A 120 kg floor-standing machine rolls on castors and is then levelled on four M10 feet. We need the threaded seat that each foot runs in.

It sits under a 12 mm floor plate of S235 steel, which has a 14 mm hole on the foot's axis and is powder-coated later. Take the plate's underside as zero. With its pad just touching the floor, the foot's stud ends 10 mm above zero. When the machine is lifted by 20 mm, the stud ends 10 mm below zero, and 15 mm of thread must still be engaged. For rolling, the stud winds up through the plate. A lock nut, 16 mm across flats, tightens from below.

On an uneven floor two feet may carry everything: 120 × 9.81 / 2 = 590 N each. The nearest screw heads, 10.5 mm across, are centred 24 mm from the axis. Clean room, splashes of water. 800 a year.

The lifted position sets the height. The stud then ends 10 mm below the plate, and 15 mm of engaged thread below that puts the boss's lower end at 25 mm.

A spigot of 13.9 mm, 3 mm high, enters the plate's 14 mm hole and centres the boss for welding. The hole for the M10 thread runs through all 28 mm, so the stud can wind up past the plate.

The body is 22 mm across. That gives the lock nut a full seat, as its corners measure 18.5 mm. The shoulder bears the load directly on the plate: 590 / (π/4 × (22² − 14²)) = 2.6 MPa. The weld only has to hold the boss in place.

I turn it from S235 bar, which welds readily to the plate and takes the same coating. The thread is tapped after welding, so heat can't distort it, and is masked for coating.

The part in CadQuery (millimetres):

```python
"""Foot boss. Its shoulder, under the floor plate, is z = 0"""

import cadquery as cq

FOOT_BOSS_D, FOOT_BOSS_H, FOOT_HOLE_D, FOOT_SPIGOT_H = 22, 25, 14, 3

result = (
    cq.Workplane("XY")
    .circle(FOOT_BOSS_D / 2)
    .extrude(-FOOT_BOSS_H)
    .union(cq.Workplane("XY").circle((FOOT_HOLE_D - 0.1) / 2).extrude(FOOT_SPIGOT_H))
    .cut(
        cq.Workplane("XY", origin=(0, 0, -FOOT_BOSS_H))
        .circle(10 / 2)
        .extrude(FOOT_BOSS_H + FOOT_SPIGOT_H)
    )
)
```
